- Closes the front of a survey drone's fuselage and carries its air-data probe and two switches. 40 a year.
- Datum: x aft, z up from the ground. Outer lines to continue (x: half width, belly z, crown z): -1122: 10, 489, 509; -1080: 42, 457, 547; -980: 82, 415, 597; -820: 118, 381, 647.
- Behind: the fuselage skin starts at x -938. A fixed ring, 1.7 mm under the outer surface, reaches forward to x -953. It is open at the top, above z 529.
- Above: a 1.5 mm hatch. Its edge runs level at z 536, then up and forward at 35° from x -952. On the centreline a notch in this edge, 29 mm wide, runs back to x -997.5. A 20 mm wide tongue on it reaches forward to x -1003, 5 mm below the outer surface, and needs something to hook under.
- Probe: on the axis at z 499, a 12 mm tube where it enters, standing out 240 mm in all, with two 3 mm hoses and a thin lead.
- Two 19 mm panel switches on the right flank, at x -1035 (pressed hard by hand) and -1000 (turned by key). The first must lie ahead of the lift rotors, whose discs reach forward to x -1021.
- Sun, light rain, -10 to +40 °C.

Double curvature, a probe socket, switch seats and a hatch rebate in one piece, 40 times a year, point to sintered PA12, painted; a mould wouldn't pay.

The wall is 4 mm, which takes knocks and hand pressure. Over the last 21.5 mm it thins to 1.5 mm below z 530, so that it laps the ring and stays flush with the fuselage. Twelve small screws round this lap hold the cone.

Under the hatch's edge the outside steps down 1.7 mm and leaves a 12 mm lip for the hatch to rest over. This lip runs on to the cone's rear edge at x -938.5, because the wall above z 530 stays 4 mm thick, 1 mm clear of the ring's top. A lip that stopped at x -962, ahead of the thinned wall, would leave the hatch's 1 mm seam open to the rain over the last 23.5 mm on each side. On the centreline a tab about 28 mm wide runs back to x -998.5. It overlaps the hatch's tongue by 4.5 mm and holds that end without a screw.

The probe sits 42 mm deep in a 12.2 mm bore, three and a half diameters, so that a sideways knock doesn't lever it out. A 9 mm hole behind lets hoses and lead through. Each switch has a 28 mm boss, 6.5 mm thick, with a flat face and a 19.4 mm hole.

CAD program (build123d, mm):

```python
"""Nose cone."""

import math
from bisect import bisect
from functools import cache
from build123d import *

SUB = Mode.SUBTRACT
SIDES = (-1, 1)
GLUE = 0.2  # here the gap between the hatch and the lip under it, which aren't glued
HULL = [(-1122, 10, 489, 509, 499, 2), (-1080, 42, 457, 547, 498, 2), (-980, 82, 415, 597, 496, 2.1), (-820, 118, 381, 647, 495, 2.3),
        (-600, 128, 360, 666, 495, 2.5), (-350, 128, 353, 667, 498, 2.8), (-100, 128, 353, 661, 502, 3), (100, 126, 356, 641, 502, 3),
        (240, 116, 369, 618, 503, 2.8), (320, 94, 408, 603, 514, 2.4), (365, 62, 463, 587, 525, 2)]
TIP_X = HULL[0][0]
END_X = HULL[-1][0]
PROBE_Z = HULL[0][4]
SKIN, LIP = 1.5, 4  # depth of the skin's inside and of the lips under the seams
NOSE_X = -938
SEAM = 0.5
LAP, LAP_TOP = 15, 530  # the ring under the lap ends at z 529
SILL_Z, HATCH_FRONT, HATCH_ARC_X, HATCH_R, HATCH_RAKE, HATCH_CORNER = 536, -952, -600, 295, 35, 30
TAB_X, TAB_W, TAB_R = -998, 28, 3.5
NOSE_TURNS = (-78, -58, -40, -22, -4, 13)
MAST_D = 12
MAST_SEAT = -1080


def flip(point, side):
    point = Vector(point)
    return Vector(point.X, side * point.Y, point.Z)


def rod(a, b, d):
    a, b = Vector(a), Vector(b)
    return Solid.make_cylinder(d / 2, (b - a).length, Plane(a, z_dir=b - a))


def curve(points, closed=False):
    return Edge.make_spline(list(points), periodic=closed, parameters=list(range(len(points) + closed)))


def steps(a, b, count):
    return [a + (b - a) * k / count for k in range(count + 1)]


def solve(function, low, high):
    """Where function changes its sign between low and high."""
    sign = function(low) > 0
    for _ in range(30):
        middle = (low + high) / 2
        low, high = (middle, high) if (function(middle) > 0) == sign else (low, middle)
    return (low + high) / 2


def across(sketch):
    """A side view carried right through the fuselage."""
    return Solid.extrude(Plane.XZ.offset(-200) * sketch.face(), (0, -400, 0))


def stretch(x):
    """A measure along the fuselage that spreads out its blunt ends."""
    return math.sqrt(x - TIP_X + 28) - 0.6 * math.sqrt(END_X + 35 - x)


def fair(knots, values):
    """The natural cubic spline through the values."""
    h = [b - a for a, b in zip(knots, knots[1:])]
    bend = [0.0] * len(knots)
    for _ in range(60):
        for k in range(1, len(h)):
            kink = (values[k + 1] - values[k]) / h[k] - (values[k] - values[k - 1]) / h[k - 1]
            bend[k] = (6 * kink - h[k - 1] * bend[k - 1] - h[k] * bend[k + 1]) / (2 * (h[k - 1] + h[k]))

    def value(u):
        k = min(max(bisect(knots, u) - 1, 0), len(h) - 1)
        b = (u - knots[k]) / h[k]
        a = 1 - b
        return a * values[k] + b * values[k + 1] + ((a ** 3 - a) * bend[k] + (b ** 3 - b) * bend[k + 1]) * h[k] ** 2 / 6
    return value


HULL_LINES = [fair([stretch(row[0]) for row in HULL], [row[k] for row in HULL]) for k in range(1, 6)]


def hull_spot(x, turn):
    """A point of the skin and its outward normal; turn is 0 on the right flank and 90 on the crown."""
    def yz(x, turn):
        half, belly, crown, mid, full = (line(stretch(x)) for line in HULL_LINES)
        c, s = math.cos(math.radians(turn)), math.sin(math.radians(turn))
        k = (abs(c) ** full + abs(s) ** full) ** (-1 / full)
        return complex(half * c * k, mid + (crown - mid if s > 0 else mid - belly) * s * k)
    here, round_it, along = yz(x, turn), yz(x, turn + 0.01) - yz(x, turn - 0.01), (yz(x + 0.01, turn) - yz(x - 0.01, turn)) / 0.02
    out = -1j * round_it / abs(round_it)
    return Vector(x, here.real, here.imag), Vector(-(along * out.conjugate()).real, out.real, out.imag).normalized()


def hull_point(x, turn, depth=0.0):
    point, out = hull_spot(x, turn)
    return point - Vector(0, out.Y, out.Z) * (depth / (1 - out.X ** 2))


HULL_TURNS = steps(0, 360, 32)[:-1]


@cache
def hull(depth, x0, x1):
    """The fuselage from x0 to x1, so deep under its skin."""
    count = max(4, round((stretch(x1) - stretch(x0)) / 1.7))
    inner = [solve(lambda x: stretch(x) - u, x0, x1) for u in steps(stretch(x0), stretch(x1), count)[1:-1]]
    return Solid.make_loft([Wire([curve([hull_point(x, turn, depth) for turn in HULL_TURNS], True)]) for x in (x0, *inner, x1)])


def hatch_line(grow):
    """The top hatch from the side."""
    rake, centre, radius = math.radians(HATCH_RAKE), Vector(HATCH_ARC_X, SILL_Z + HATCH_R), HATCH_R + grow
    corner = Vector(HATCH_FRONT - grow * math.tan(rake / 2), SILL_Z - grow)
    with BuildSketch() as side:
        with BuildLine():
            FilletPolyline(corner + Vector(-math.cos(rake), math.sin(rake)) * 200, corner, (HATCH_ARC_X, corner.Y), radius=HATCH_CORNER + grow)
            arc = CenterArc(centre, radius, -90, 70)
            Polyline(arc @ 1, (corner.X - 200 * math.cos(rake), (arc @ 1).Y), corner + Vector(-math.cos(rake), math.sin(rake)) * 200)
        make_face()
    return side.sketch


def tab_plan(grow):
    """The nose cone's tab in the front edge of the hatch."""
    with BuildSketch(Plane.XY.offset(SILL_Z)) as plan:
        with Locations((TAB_X - 30, 0)):
            RectangleRounded(60 + 2 * grow, TAB_W + 2 * grow, TAB_R + grow)
    return Solid.extrude(plan.sketch.face(), (0, 0, 100))


def round_hull(x, turns):
    return [(flip(p, side), flip(n, side)) for side in SIDES for p, n in (hull_spot(x, turn) for turn in turns)]


NOSE_SPOTS = round_hull(NOSE_X - LAP / 2, NOSE_TURNS)
SWITCH_SPOTS = [hull_spot(x, -8) for x in (-1035, -1000)]  # stop button, ahead of the rotors' discs, and master switch, on the right of the nose cone
SWITCH_BOSS = (28, 0.5, 6)  # diameter, height over the skin, depth under it


def under(spots, start, end, d):
    """A cylinder under each spot, from one depth to another."""
    return [rod(p - n * start, p - n * end, d) for p, n in spots]


end, step = NOSE_X - SEAM, NOSE_X - LAP - 7
with BuildPart() as nose:
    add(hull(0, TIP_X, end))
    add(under(NOSE_SPOTS, -2, 4, 2.6), mode=SUB)
    add(hull(LIP, TIP_X + 12, end + 4), mode=SUB)
    add(hull(SKIN, step, end + 4).cut(Solid.make_box(40, 400, 200, Plane((step - 2, -200, LAP_TOP)))), mode=SUB)  # above the lap the wall stays thick, for the hatch's lip
    add(across(hatch_line(SEAM)).cut(tab_plan(0)).cut(hull(SKIN + GLUE, -1060, end + 4)), mode=SUB)
    add(across(hatch_line(-12)).cut(tab_plan(-0.5)), mode=SUB)
    add(under(SWITCH_SPOTS, -SWITCH_BOSS[1], SWITCH_BOSS[2], SWITCH_BOSS[0]))
    add(under(SWITCH_SPOTS, -3, 9, 19.4), mode=SUB)
    add(rod((TIP_X + 6, 0, PROBE_Z), (MAST_SEAT + 5, 0, PROBE_Z), 19))
    add(rod((TIP_X - 1, 0, PROBE_Z), (MAST_SEAT, 0, PROBE_Z), MAST_D + 0.2), mode=SUB)
    add(rod((TIP_X, 0, PROBE_Z), (MAST_SEAT + 6, 0, PROBE_Z), 9), mode=SUB)

result = nose.part
```
